Between shoe and thigh, a show robot's left leg needs a light shin cover that slides down over a 25 mm steel tube. The tube takes all the load. Dimensions run from the tube's axis at the shoe's top. The shoe's top reaches 35 mm inboard, 39 mm outboard, 43 mm forward and 58 mm back, and carries two pegs, 6 mm in diameter and 4 mm high, 26 mm ahead and 28 mm behind. The thigh begins 185 mm up. It reaches 52 mm inboard, 34 mm outboard, 53 mm forward and 52 mm back, with a 6.4 mm hole and a 6.4 × 7.6 mm slot through its 2 mm floor, above those same two points. Shoe, shin and thigh are glued together and go onto the tube as one. A wheel guard stands 44 mm outboard, up to 76 mm high. The cover is handled and bumped indoors, and should look like a jointed leg with a side seam. The yearly number is 80.

A styled cover without load only has to keep its shape and line up with its neighbours. I print it upright in PA12 with a 2 mm wall and paint it.

The outline swells from 70 × 86 mm at the ankle to a calf 85 mm wide, and is 80 × 96 mm at the knee. Both ends stay inside the edges of shoe and thigh, so each joint reads as a deliberate step and hides small errors. The calf stays clear of the wheel guard.

A 2 mm web closes each end. Its 25.8 mm hole rides on the tube and centres the shell with 0.4 mm of play, and loose powder leaves the hollow through the same holes.

At the bottom, the front peg enters a 6.4 mm round hole and the rear one a slot 7.6 mm long. The hole locates, and the slot takes up errors in the pegs' spacing. Two matching pegs on top turn the thigh into line. The side seam is a groove 1.5 mm wide and 0.7 mm deep, which leaves 1.3 mm of wall.

CAD program (CadQuery, mm):

```python
"""Left shin. The origin is on the floor in the robot's middle; the tube's axis meets the shoe's top at (80, 0, 150). +x is outboard, -y forward."""

import math
import cadquery as cq

LEG_SKIN = 2
LEG_X, ANKLE_Z, KNEE_Z = 80, 150, 335
SHIN = [(ANKLE_Z, 47, 117, -38, 48, 3.2), (200, 40, 117, -42, 52, 3), (260, 33, 118, -47, 57, 3), (305, 31, 115, -48, 53, 3), (KNEE_Z, 31, 111, -48, 48, 3)]
LEG_SEAM_Y = 4  # a fine groove down the leg's outer side
PEG_D, PEG_L, PEG_HOLE, PEG_SLOT = 6, 4, 6.4, 7.6  # the front peg stands in a hole, the rear one in a slot
CREASE_W = 1.5
CREASE_DEEP = 0.7
LEG_D = 25
LEG_PEGS = [(LEG_X, -26), (LEG_X, 28)]


def section(z, x0, x1, y0, y1, n, mid):
    """The outline at height z: x0 to x1 wide at y = mid, y0 to y1 deep. n: 2 an ellipse, 3 full, 6 nearly square."""
    x, half, edges = (x0 + x1) / 2, (x1 - x0) / 2, []
    for high in (y1 - mid, y0 - mid):
        turns = [k * math.pi / 400 for k in range(401)]
        rise = [abs(math.sin(t)) ** (2 / n) if 0 < k < 400 else 0 for k, t in enumerate(turns)]
        fine = [cq.Vector(x + half * math.copysign(abs(math.cos(t)) ** (2 / n), math.cos(t)), mid + high * r, z) for t, r in zip(turns, rise)]
        run = [0]
        for a, b in zip(fine, fine[1:]):
            run.append(run[-1] + (b - a).Length)
        points, i = [fine[0]], 0
        for k in range(1, 12):
            s = run[-1] * k / 12
            while run[i + 1] <= s:
                i += 1
            points.append(fine[i] + (fine[i + 1] - fine[i]) * ((s - run[i]) / (run[i + 1] - run[i])))
        points.append(fine[-1])
        ways = [cq.Vector(0, math.copysign(run[-1] / 12, way * high), 0) for way in (1, -1)]
        edges.append(cq.Edge.makeSpline(points, tangents=ways, parameters=list(range(13)), scale=False))
    return cq.Wire.assembleEdges(edges)


def even(rows, count=20):
    """Rows at even steps, on curves that pass through the given ones and never overshoot them: a loft through uneven sections bulges."""
    steps = [math.hypot(b[0] - a[0], max(abs(v - u) for u, v in zip(a[1:5], b[1:5]))) for a, b in zip(rows, rows[1:])]
    rates = [[(v - u) / h for u, v in zip(a, b)] for a, b, h in zip(rows, rows[1:], steps)]
    slopes = [rates[0], *([2 * p * q / (p + q) if p * q > 0 else 0 for p, q in zip(a, b)] for a, b in zip(rates, rates[1:])), rates[-1]]
    out = []
    for i in range(count):
        s, k = i * sum(steps) / (count - 1), 0
        while k < len(steps) - 1 and s > steps[k]:
            s, k = s - steps[k], k + 1
        t, h = s / steps[k], steps[k]
        out.append([(1 + 2 * t) * (1 - t) ** 2 * a + t * (1 - t) ** 2 * h * p + t * t * (3 - 2 * t) * b + t * t * (t - 1) * h * q for a, b, p, q in zip(rows[k], rows[k + 1], slopes[k], slopes[k + 1])])
    return out


def body(rows, wall=0, past=1):
    """A smooth solid through rows (z, x0, x1, y0, y1, fullness). With wall: the room inside, which runs past the ends."""
    rows = [(*r, (r[3] + r[4]) / 2) for r in rows]
    if wall:
        inner = []
        for k, r in enumerate(rows):
            a, b = rows[max(k - 1, 0)], rows[min(k + 1, len(rows) - 1)]
            sides = [r[i] + wall * math.hypot(1, (b[i] - a[i]) / (b[0] - a[0])) * (1 if i % 2 else -1) for i in range(1, 5)]
            inner.append((r[0], *sides, *r[5:]))
        first, last = inner[0], inner[-1]
        rows = [(first[0] - past, *first[1:]), *inner[1:-1], (last[0] + past, *last[1:])]
    return cq.Workplane(obj=cq.Solid.makeLoft([section(*r) for r in even(rows)]))


height = KNEE_Z - ANKLE_Z

# The seam down the outer side
groove = (
    cq.Workplane("XY", origin=(LEG_X + LEG_D, LEG_SEAM_Y, ANKLE_Z - 0.5))
    .box(95, CREASE_W, height + 1, centered=(False, True, False))
    .cut(body(SHIN, CREASE_DEEP))
)

# The room inside, between the webs that ride on the tube
room = body(SHIN, LEG_SKIN).intersect(
    cq.Workplane("XY", origin=(LEG_X, 0, ANKLE_Z + LEG_SKIN))
    .box(200, 400, height - 2 * LEG_SKIN, centered=(True, True, False))
)

tube = cq.Workplane("XY", origin=(LEG_X, 0, ANKLE_Z)).circle((LEG_D + 0.8) / 2).extrude(height)

# Pegs clock it to the next length of leg
front, rear = LEG_PEGS
pegs = cq.Workplane("XY", origin=(0, 0, KNEE_Z)).pushPoints(LEG_PEGS).circle(PEG_D / 2).extrude(PEG_L)
peg_hole = cq.Workplane("XY", origin=(*front, ANKLE_Z)).circle(PEG_HOLE / 2).extrude(PEG_L)
peg_slot = cq.Workplane("XY", origin=(*rear, ANKLE_Z)).slot2D(PEG_SLOT, PEG_HOLE, 90).extrude(PEG_L)

result = (
    body(SHIN)
    .cut(groove)
    .cut(room)
    .cut(tube)
    .union(pegs)
    .cut(peg_hole)
    .cut(peg_slot)
)
```
